- Closes one side of the control box on a greenhouse robot.
- Datum: the robot's centre at floor level; y rearward, z up. The panel lies in the y-z plane.
- Two posts, 20 mm wide, stand on the deck at y -390 and -130, from z 525 to 812. Their slots take M5 nuts at z 625 and 750.
- A 20 mm shelf rail lies on the posts, z 812 to 832, and runs forward out of the box.
- The box's top is at z 870. From y -400 it slopes forward and down at 45 degrees to the rail. A tab of it offers an M4 thread at y -260, z 850. The top is screwed to the shelf rails only at its front lip; behind that the box's two sides must carry it, with the keyboard that lies on it.
- The box's back is at y -120.
- It must come off with a hex key, for service.
- Drips and splashes; a hand leaning on it. Ten a year.

The posts hold the box up, so this is mostly a skin. But behind its front lip the top hangs on the two sides, and this one takes its share of the top, the keyboard and any hand on them. Even 200 N on its one M4 screw presses the hole with only 200 / (4 x 1.5) = 33 MPa, which 5052 bears easily. A flat sheet of 1.5 mm aluminium 5052, laser-cut and painted, does it without a bend.

Four M5 screws hold it to the posts through 5.5 mm holes, and one M4 screw ties it to the top's tab. That fifth screw matters: the posts end at z 812, and without it the upper 120 mm of sheet would be held only from below. It also carries the top, so while this side is off for service, the keyboard comes off too and nobody leans on the top.

The outline runs from z 525 to 870 and back to y -120. In front it follows the 45 degree slope of the top and reaches y -437 between z 760 and 833. That covers the open end under the slope and the root of the shelf rail. Below, it steps back to y -397, 3 mm short of the post's front face. The screw holes there still keep 4.2 mm of metal to the edge. Corners are rounded by 2 to 3 mm, because people lean on it.

CAD program (build123d, mm):

```python
"""Box side, drawn flat: x is the robot's y, y is its z, and the sheet's thickness runs along z."""

from build123d import *

CLEAR = {3: 3.4, 4: 4.5, 5: 5.5, 6: 6.6, 8: 9, 10: 11}
DECK_Z = 525
SLIM = 20
BOX_TOP = 870
PANEL_T = 1.5
POST_YS = (-390, -130)
BOX_FRONT, BOX_BACK, BOX_NOSE = POST_YS[0] - SLIM / 2, POST_YS[1] + SLIM / 2, (-437, 833)
PANEL_NUT_ZS = (625, 750)
TAB_SCREW = (-260, 850)
ADD, CUT = Mode.ADD, Mode.SUBTRACT
UP = (Align.CENTER, Align.CENTER, Align.MIN)


def outline(points):
    """A polygon; a third number rounds that corner."""
    with BuildSketch() as sketch:
        Polygon(*[p[:2] for p in points], align=None)
        for x, y, r in (p for p in points if len(p) > 2 and p[2]):
            fillet(sketch.vertices().sort_by_distance((x, y, 0))[0], r)
    return sketch.face()


def slab(face, z0, z1, plane=Plane.XY, mode=ADD):
    extrude(plane.offset(z0) * face, amount=z1 - z0, dir=plane.z_dir, mode=mode)


def boss(d, z0, z1, spots=((0, 0),), plane=Plane.XY, mode=ADD):
    with Locations(*[plane.location * Pos(x, y, z0) for x, y in spots]):
        Cylinder(d / 2, z1 - z0, align=UP, mode=mode)


def drill(d, z0, z1, spots=((0, 0),), plane=Plane.XY):
    boss(d, z0, z1, spots, plane, CUT)


low = DECK_Z

with BuildPart() as part:
    slab(outline([(BOX_BACK, low, 2), (BOX_BACK, BOX_TOP, 2), (BOX_FRONT, BOX_TOP, 3), (*BOX_NOSE, 3), (BOX_NOSE[0], 760, 3), (BOX_FRONT + 3, 745, 3), (BOX_FRONT + 3, low, 2)]), 0, PANEL_T)
    drill(CLEAR[5], 0, PANEL_T, [(y, z) for y in POST_YS for z in PANEL_NUT_ZS if z > low])
    drill(CLEAR[4], 0, PANEL_T, [TAB_SCREW])

result = part.part
```
